The servo drive needs its safety text on the right side of the case: electric shock, hot surfaces, and the wait before opening. That is six lines of up to 30 characters, with letters 2 mm high.

The wall is flat, unpainted PC-ABS. Measured rearward from the drive's face and up from its underside, the free field runs from 35 to 124 mm and from 0 to 61 mm; slots and another label lie beyond it. The text has to stay legible for the drive's life, at up to 60 °C and with an occasional wipe of solvent. It is put on by hand as the last step. Plan for 50,000 a year.

Six lines at 3 mm spacing take 18 mm, and 2 mm of margin above and below makes 22. Thirty characters of 2 mm text need about 47, so with 3 at each end the label is 53 long. That leaves plenty of the free field round it, and a label put on slightly askew won't run over a slot.

Polyester is the usual film for this: it keeps its size when warm and stands a wipe of solvent, where paper would not. The film alone doesn't save the text, since solvent can take off bare ink, so the print goes under a clear polyester overlaminate. With that and its adhesive the label is 0.2 thick.

The corners have a radius of 1.5, because square corners are the first to lift when a hand or a neighbouring drive brushes past.

It is cut on a steel-rule die from self-adhesive sheet.

The model, in FreeCAD:

```python
"""Warning label, drawn about its own centre, which goes 81 behind the drive's face and 30 above its underside.

x runs rearward along the case, y up, and z out from the wall.
"""

import FreeCAD as App
import Part
from FreeCAD import Vector

WARNING_LABEL = (53, 22)
LABEL_T = 0.2

size = WARNING_LABEL
r = 1.5

label = Part.makeBox(size[0], size[1], LABEL_T, Vector(-size[0] / 2, -size[1] / 2, 0))
corners = [e for e in label.Edges if abs(e.CenterOfMass.z - LABEL_T / 2) < 1e-6]
label = label.makeFillet(r, corners)

result = label
Part.show(result)
```
